Where the cable bundle of a 3D printer's moving head reaches the controller's box, a clip must stop it from being pulled in or out.

- The bundle wears a soft split sleeve, 9.6 mm across.
- It lies in a half-round bed of 10 mm diameter, in a plastic neck 12 mm long and 26 mm wide. The clip closes the other half; the joint plane runs through the bundle's axis.
- The neck has two 2.5 mm holes for M3 x 10 thread-forming screws, 9 mm to each side of the axis, halfway along. They are deep enough for 7.5 mm of screw.
- The head travels 255 mm sideways and 210 mm up, all day, and drags on the bundle.
- The leads inside must not be cut or crushed.
- Fitted from one side with a hex key.
- One in each machine, 60,000 a year.

A smooth half-shell of 10 mm would let a 9.6 mm sleeve slide. So a single rib, 0.6 high, runs round the middle of the clip's half of the bore, on a diameter of 8.8 mm. It is to press 0.4 mm into the soft sleeve to hold it axially. As drawn it does so only beside the joint: the bed opposite is smooth, so 4.4 + 5 = 9.4 mm remain under the rib's crown, and there it presses in just 0.2 mm, which the tolerances of two printed parts can use up. Before the clip is made, the rib must grow to 0.8 mm; that leaves 9.2 mm, and at least 0.4 mm of bite all along the rib. Its flanks slope at 45 degrees and its crest is 1.2 wide, so it does not cut.

The clip is 11.6 long and 26 wide, to match the neck. Over the bundle it rises to 7.5, which leaves at least 2.2 mm of wall. The ears are 4 thick, so an M3 x 10 goes 6 mm into the neck. Between screw hole and bore 2.3 mm remain.

It is printed in PETG, standing on its end. The bore is then upright and round, the rib's slopes print without support, and the layers follow the arch that the screws bend.

CAD program (CadQuery, mm):

```python
"""Head cable clip."""

import cadquery as cq

SIDES = (-1, 1)

M3_CLEAR = 3.4
GRIP_RIB = 0.6
HEAD_CABLE_D = 10
NECK_OUT = 12
CLIP_PITCH = 18
CLIP_T = 8


def cable_clip(d):
    """Origin on the bundle's axis."""
    body = (
        cq.Workplane("XZ")
        .polyline([
            (0, CLIP_PITCH / 2 + 4),
            (4, CLIP_PITCH / 2 + 4),
            (4, CLIP_PITCH / 2 - 3),
            (CLIP_T - 0.5, 3.5),
            (CLIP_T - 0.5, -3.5),
            (4, -CLIP_PITCH / 2 + 3),
            (4, -CLIP_PITCH / 2 - 4),
            (0, -CLIP_PITCH / 2 - 4),
        ])
        .close()
        .extrude((NECK_OUT - 0.4) / 2, both=True)
    )
    # leaves a rib that bites the sleeve
    bore = (
        cq.Workplane("XY")
        .polyline([
            (0, -NECK_OUT),
            (-d / 2, -NECK_OUT),
            (-d / 2, -0.6 - GRIP_RIB),
            (-d / 2 + GRIP_RIB, -0.6),
            (-d / 2 + GRIP_RIB, 0.6),
            (-d / 2, 0.6 + GRIP_RIB),
            (-d / 2, NECK_OUT),
            (0, NECK_OUT),
        ])
        .close()
        .revolve(360, (0, 0, 0), (0, 1, 0))
    )
    screws = (
        cq.Workplane("YZ")
        .pushPoints([(0, s * CLIP_PITCH / 2) for s in SIDES])
        .circle(M3_CLEAR / 2)
        .extrude(4)
    )
    return body.cut(bore).cut(screws)


result = cable_clip(HEAD_CABLE_D)
```
